Two a year are needed of a post that holds up a striker plate, which lifts the 1.2 kg weight of a hoist's top limit switch when a lifting beam nears its upper end. It stands on a steel plate 120 × 150 mm and carries the striker's underside 650 mm above it; the striker has an 8 mm hole at its middle, and rope sockets on one side come within 74 mm of the post's axis. A 200 N knock at the top should bend it by less than 1 mm.

The weight itself is only 12 N, so stiffness against knocks and an easy weld decide the section. A 60 × 60 × 4 S355 tube serves: 200 N at the top bends it by 200 × 650³ / (3EI) = 0.2 mm, so the switching height stays put.

Half its width is 30 mm, which leaves 44 mm to the rope sockets. Its foot leaves at least 30 mm of plate all round for the weld.

The post is sawn square to 650 mm, and that is all the work on it. Foot plate and striker close its ends, and the hole in the striker lets hot air out during welding, so the tube needs no hole of its own.

The part in FreeCAD (millimetres):

```python
"""Striker post."""

import FreeCAD as App
import Part
from FreeCAD import Vector

STRUT = (60, 60, 4)
BEAM_H = 420
FORK_H = 305
STAND_T = 10
STRIKER_Z = 1385


def rounded_bar(w, h, r, length):
    bar = Part.makeBox(w, h, length, Vector(-w / 2, -h / 2, 0))
    corners = [e for e in bar.Edges if e.BoundBox.ZLength > length / 2]
    return bar.makeFillet(r, corners)


section = STRUT
length = STRIKER_Z - BEAM_H - FORK_H - STAND_T

w, h, wall = section
outer = rounded_bar(w, h, 2 * wall, length)
inner = rounded_bar(w - 2 * wall, h - 2 * wall, wall, length)
tube = outer.cut(inner)

result = tube
Part.show(result)
```
